The board holds 50 fibre optic cords behind their ferrules during an epoxy cure, and is the part by which the operator lifts the holder.

- Datum: board underside z = 0; x = 0 at the inner face of the metal ferrule strip; y = 0 at mid-length.
- The strip, at up to 130 °C, has a rebate with its floor at z = 0, from x = -25 to -17, between lugs at y = ±125.5. Its inner corners have 2.5 mm radii. M3 threads: x = -21, y = 0 and ±108.
- Ferrule axes: z = 10.75, 5 mm pitch, flanges at x = -17.
- Cords of 3, 2 or 0.9 mm are pressed in by hand and must not let the ferrules slide back. Connector boots, thicker than the cord, lie between.
- A support, x = -107 to -91, is screwed on from below with M3 screws at x = -99, y = 0 and ±100.
- A hand presses with 50 N. Dedicated tooling must be avoided at 800 a year.

Phenolic laminate keeps heat from cords and fingers and stands 130 °C. It is milled and routed from 12 mm sheet, so no mould is needed.

Each slot opens with a 3.2 mm mouth and narrows to 2.9, 1.9 and 0.8 mm. Every cord is pinched by 0.1 mm in its own step. The two lower steps rise at 0.9° and 1.6°, so all three sizes reach the flange within 0.1 mm of the ferrule's axis. The comb's teeth are 1.8 mm thick at the mouth, and the slots are open at both ends for the cutter.

Ahead of the 39 mm comb, the top slopes down at 10° to a 4.5 mm tongue, which makes room for the boots. The tongue leaves 0.8 mm at each lug.

M3 threads for the support are 5.8 mm deep and lie midway between slots. The 50 N over a 66 mm span gives about 1 MPa at the tongue.

CAD program (CadQuery, mm):

```python
"""Comb board."""

from math import radians, tan
import cadquery as cq

CLEAR = {3: 3.4, 4: 4.5}  # ISO 273 clearance holes
BLOCK_L = 260
SLOT_PITCH = 12
PITCH = {3: 0.5, 4: 0.7, 6: 1}  # ISO 261 coarse
FIXTURE_W = 107
FIXTURE_H = 24
FERRULES = 50
FERRULE_PITCH = 5
STRIP_W, RAIL_W, STRIP_END, STRIP_END_R = 25, 17, 4.5, 2.5
LEDGE_W, LEDGE_H = 16, 12
BOARD_T, TONGUE_T, NOTCH_GAP, NOTCH_R = FIXTURE_H - LEDGE_H, 4.5, 0.8, 2
COMB_W, SLOPE = 39, 10
COMB_STEPS = [(3.2, 0.8, 0), (2.9, 2.4, 0), (1.9, 3.6, 0.9), (0.8, 4.3, 1.6)]  # width, depth at the outer edge, rise in degrees
SLOPE_END = COMB_W - FIXTURE_W + (BOARD_T - TONGUE_T) / tan(radians(SLOPE))
STRIP_SCREWS = [(-21, k * 9 * SLOT_PITCH) for k in (-1, 0, 1)]
LEDGE_SCREWS, BOARD_TAP = [(LEDGE_W / 2 - FIXTURE_W, y) for y in (-100, 0, 100)], 5.8


def drill_depth(d, depth):
    """To the drill's point, under a thread of that depth."""
    return round(depth + 2 * PITCH[d] + 0.3 * (d - PITCH[d]), 1)


def tapped_hole(d, depth):
    """A blind tapped hole, from z = 0 down."""
    core, tip = (d - PITCH[d]) / 2, drill_depth(d, depth)
    return (
        cq.Workplane("XZ")
        .polyline([(0, 0), (0, -tip), (core, 0.6 * core - tip), (core, -depth), (d / 2, -depth), (d / 2, 0)])
        .close()
        .revolve(360, (0, 0, 0), (0, 1, 0))
    )


def board_outline():
    """Corners of the comb board, clockwise, as (x, y, radius): its tongue lies between the strip's ends."""
    end, tongue, notch = BLOCK_L / 2, BLOCK_L / 2 - STRIP_END - NOTCH_GAP, -STRIP_W - NOTCH_GAP
    half = [(-FIXTURE_W, end, 0), (notch, end, 0), (notch, tongue, NOTCH_R), (-RAIL_W, tongue, STRIP_END_R)]
    return half + [(x, -y, r) for x, y, r in half[::-1]]


hole = tapped_hole(3, BOARD_TAP).rotate((0, 0, 0), (1, 0, 0), 180).val()

board = cq.Workplane("XY").polyline([(x, y) for x, y, r in board_outline()]).close().extrude(BOARD_T)
for x, y, r in board_outline():
    if r:
        board = board.edges(cq.selectors.NearestToPointSelector((x, y, BOARD_T / 2))).fillet(r)

# the slope leaves room for the boots
slope = (
    cq.Workplane("XZ")
    .polyline([(COMB_W - FIXTURE_W, BOARD_T), (SLOPE_END, TONGUE_T), (0, TONGUE_T), (0, BOARD_T)])
    .close()
    .extrude(BLOCK_L / 2, both=True)
)
board = board.cut(slope)

for width, depth, rise in COMB_STEPS:
    slot = (
        cq.Workplane("XY")
        .box(2 * FIXTURE_W, width, BOARD_T, centered=(True, True, False))
        .rotate((0, 0, 0), (0, 1, 0), -rise)
        .translate((-FIXTURE_W, 0, BOARD_T - depth))
        .val()
    )
    slots = cq.Workplane("XY").rarray(1, FERRULE_PITCH, 1, FERRULES).eachpoint(lambda loc: slot.moved(loc))
    board = board.cut(slots)

strip_holes = cq.Workplane("XY").pushPoints(STRIP_SCREWS).circle(CLEAR[3] / 2).extrude(BOARD_T)
ledge_holes = cq.Workplane("XY").pushPoints(LEDGE_SCREWS).eachpoint(lambda loc: hole.moved(loc))
board = board.cut(strip_holes).cut(ledge_holes)

result = board
```
